- Closes the bay on the back of a prosthetic arm's upper-arm cuff, where five sprung cord tensioners move. Keeps sleeves and fingers out.
- Datum: x along the cuff from the elbow axis; angles from the middle of the cuff's back.
- Cuff: a cylinder of 52 mm outside radius with a 4 mm wall, its axis 11 mm behind the elbow axis. Its shoulder end slants by 4°, from x = 203 at the open front to x = 208 at the back, and its last 10 mm flare outward by 2.2 mm.
- Two cord ribs at ±42°, 9.4 mm thick and centred on the cuff's skin, run in from the elbow and end at x = 63. From x = 59.5 each also widens toward the middle, to 31° and a radius of 56.3 mm, and this part slopes down to the cuff by x = 69.
- Three posts, 5.5 mm across and 2 mm high, with 1.6 mm pilot holes: x = 184 at ±48°, and x = 73 at 0°.
- Tensioners lie between x = 82 and 191, within ±38°. The tops of their screws reach a radius of 60.5 mm.
- Load: knocks and handling only. Worn under clothes, 0 to 40 °C.
- 12 a year.

The cover has to clear moving parts and still pass under a sleeve. It is a PLA shell with 2 mm walls, 141 mm long and 93 mm wide. Its crown stands 17.5 mm above the cuff, and the arch stays about 4 mm above the screws of the outer tensioners. A flat lid at crown height would only add bulk at the edges.

Toward the elbow it sweeps down to the cuff and is notched round both ribs, with 0.2 mm of play. Three 8 mm bosses inside meet the posts. A 2 x 10 mm tapping screw clamps 4.4 mm of boss and has 5.6 mm left for post and cuff wall, without reaching the arm.

It prints standing on its shoulder end, which is cut at the cuff's 4° and so lies flat on the bed. Nose and bosses are supported from inside, where marks don't show. A small ledge runs along each shoulder, and the lower end has a scallop between two rounded ears.

The model, in build123d:

```python
"""Tensioner cover. Its origin is on the elbow axis, but it is turned by the cuff's 4° about y, so that its upper (shoulder) end, on which it is printed, is square to x."""

import math
from bisect import bisect
from build123d import *

PLAY = 0.2  # a side, between printed faces
CUFF_R = 52
CUFF_Z = -11
CUFF_TOP = 203
CUFF_SLANT = 4
CUFF_RIB_ANGLE, CUFF_RIB_END, CUFF_RIB_D, CUFF_RIB_BLEND = 42, 63, 9.4, 3
CLEAR_D = 2.4
HEAD_HOLE_D = 5.5
COVER_ROWS = [
    (47, -33, -48.5, -54),
    (51, -40.5, -55, -58),
    (56, -45.5, -60.5, -62.5),
    (64, -48, -65, -69.5),
    (75, -49.5, -67.5, -75.5),
    (90, -50.5, -69, -78.5),
    (115, -51.5, -70.5, -80),
    (145, -52, -71, -80.5),
    (170, -51.5, -70.5, -80),
    (197, -50, -68.5, -78.5),
]
COVER_TO, COVER_HALF, COVER_FLANK, COVER_WALL = 192, 46.5, 30, 2
COVER_SCALLOP = [(51, 35), (52.5, 26), (55.5, 15), (58, 0)]  # its lower end, from one rib to the middle
COVER_NOTCH_X, COVER_NOTCH_R = 50, 6.2  # that end is notched round both ribs
COVER_LEDGE, COVER_EAR_R, COVER_EDGE = (2.4, 1.4), 4, 1.2  # width and rise of the ledge along each shoulder; round of the two ears; chamfer of the upper end
COVER_RIM_Z, BOSS_D, BOSS_SEAT = -36.5, 8, 6.4
POST_H = 2
COVER_SCREWS = [(184, -48), (184, 48), (73, 0)]  # x, degrees round from the back
CUFF_END = Rot(Y=-CUFF_SLANT)  # square to the cuff's slanted shoulder end
SIDES = (-1, 1)


def sin(degrees):
    return math.sin(math.radians(degrees))


def cos(degrees):
    return math.cos(math.radians(degrees))


def spot(place, x=0, y=0, z=0):
    return (place * Pos(x, y, z)).position


def steps(start, end, count):
    return [start + (end - start) * k / count for k in range(count + 1)]


def row_at(rows, x):
    """The sizes at x, on curves that pass through the rows and never overshoot them."""
    x = min(max(x, rows[0][0]), rows[-1][0])
    k = min(bisect([row[0] for row in rows], x), len(rows) - 1) - 1
    span = rows[k + 1][0] - rows[k][0]
    t, sizes = (x - rows[k][0]) / span, []
    for column in range(1, len(rows[0])):
        near = [min(max(i, 0), len(rows) - 2) for i in (k - 1, k, k + 1)]
        rates = [(rows[i + 1][column] - rows[i][column]) / (rows[i + 1][0] - rows[i][0]) for i in near]
        p, q = (2 * a * b / (a + b) * span if a * b > 0 else 0 for a, b in zip(rates, rates[1:]))
        sizes.append((1 - t) ** 2 * ((1 + 2 * t) * rows[k][column] + t * p) + t * t * ((3 - 2 * t) * rows[k + 1][column] + (t - 1) * q))
    return sizes


def rod(start, end, diameter):
    start, end = Vector(start), Vector(end)
    return Solid.make_cylinder(diameter / 2, (end - start).length, Plane(start, z_dir=end - start))


def on_cuff(x, angle, radius):
    """A frame on the cuff's back, angle round from its middle: x along the cuff, z outward."""
    return Pos(x, 0, CUFF_Z) * Rot(X=180 + angle) * Pos(0, 0, radius)


def ribbed_outline(play=0):
    """The cuff's section with its two ribs, which run into the shell with fillets."""
    with BuildSketch(Plane.YZ) as section:
        with Locations(Location((0, CUFF_Z), 90)):
            Circle(CUFF_R - 0.1)
            with Locations(*(Rot(Z=side * CUFF_RIB_ANGLE) * Pos(-CUFF_R, 0) for side in SIDES)):
                Circle(CUFF_RIB_D / 2 + play)
        fillet(section.vertices().filter_by_position(Axis.Y, -99, CUFF_Z), CUFF_RIB_BLEND - play)
    return section.sketch


def cover_section(x, sunk):
    """Flat sides, a ledge along each shoulder, and the arch between them; or the room so far inside."""
    near = [row_at(COVER_ROWS, x + step) for step in (-1, 0, 1)]
    slopes = [(before - after) / 2 for before, after in zip(near[0], near[2])]
    shoulder, flank, crown = (z + sunk * math.hypot(lean, slope) for z, slope, lean in zip(near[1], slopes, (0.7, 1.2, 1)))
    half, top = COVER_HALF - sunk, CUFF_Z
    side = [Vector(x, half, top), Vector(x, half, shoulder), Vector(x, half - COVER_LEDGE[0], shoulder - COVER_LEDGE[1])]
    other = [Vector(x, -point.Y, point.Z) for point in side]
    arch = Edge.make_spline([side[-1], Vector(x, COVER_FLANK, flank), Vector(x, 0, crown), Vector(x, -COVER_FLANK, flank), other[-1]])
    corners = other[::-1] + side
    return Wire([arch, *(Edge.make_line(a, b) for a, b in zip(corners, corners[1:]))])


def cover_body(sunk):
    """A lid that is crowned across and along, and sweeps down to the cuff toward the elbow."""
    with BuildPart() as body:
        add(Solid.make_loft([cover_section(x, sunk) for x in steps(COVER_ROWS[0][0] + 1, COVER_ROWS[-1][0] - 1, 40)]))
        split(bisect_by=Plane(Pos(COVER_TO - sunk, 0, COVER_RIM_Z) * CUFF_END * Rot(Y=90)), keep=Keep.BOTTOM)
        if not sunk:
            chamfer(body.faces().sort_by(Axis.X)[-1].edges().sort_by(Axis.Z)[:-1], COVER_EDGE)
    return body.part


def cover_shell():
    """The lid of the tensioner bay."""
    screws = [on_cuff(x, angle, CUFF_R) for x, angle in COVER_SCREWS]
    with BuildPart() as cover:
        add(cover_body(0))
        add(cover_body(COVER_WALL) - [rod(spot(place, z=POST_H), spot(place, z=20), BOSS_D) for place in screws], mode=Mode.SUBTRACT)
        with BuildSketch(Plane.XZ) as side:
            with Locations((COVER_SCALLOP[0][0], COVER_RIM_Z)):
                Rectangle(CUFF_TOP, CUFF_R, align=(Align.MIN, Align.MAX))
            fillet(side.vertices().group_by(Axis.X)[0].sort_by(Axis.Y)[-1], COVER_EAR_R)
        extrude(amount=CUFF_R, both=True, mode=Mode.INTERSECT)
        with BuildSketch():
            with BuildLine():
                scallop = Spline(COVER_SCALLOP + [(x, -y) for x, y in COVER_SCALLOP[-2::-1]])
                Polyline(scallop @ 1, (0, 0), scallop @ 0)
            make_face()
        extrude(amount=-2 * CUFF_R, mode=Mode.SUBTRACT)
        add(rod((0, 0, CUFF_Z), (CUFF_TOP + 20, 0, CUFF_Z), 2 * CUFF_R), mode=Mode.SUBTRACT)
        with Locations(*(on_cuff(COVER_NOTCH_X, side * CUFF_RIB_ANGLE, CUFF_R) for side in SIDES)):
            Cylinder(COVER_NOTCH_R, 2 * CUFF_RIB_D, mode=Mode.SUBTRACT)
        with BuildSketch(Plane.YZ):  # room for the cuff's two ribs, open toward the arm, so that the cover goes straight on
            with Locations(*((side * CUFF_R * sin(CUFF_RIB_ANGLE), CUFF_Z - CUFF_R * cos(CUFF_RIB_ANGLE) + CUFF_RIB_D) for side in SIDES)):
                SlotCenterToCenter(2 * CUFF_RIB_D, CUFF_RIB_D + 2 * PLAY, rotation=90)
        extrude(amount=CUFF_RIB_END + 1, mode=Mode.SUBTRACT)
        extrude(ribbed_outline(PLAY), amount=CUFF_RIB_END + 1, mode=Mode.SUBTRACT)
        add([rod(spot(place, z=-1), spot(place, z=20), CLEAR_D) for place in screws], mode=Mode.SUBTRACT)
        add([rod(spot(place, z=BOSS_SEAT), spot(place, z=30), HEAD_HOLE_D) for place in screws], mode=Mode.SUBTRACT)
    return cover.part


with BuildPart() as cover:
    add(CUFF_END.inverse() * cover_shell())

result = cover.part
```
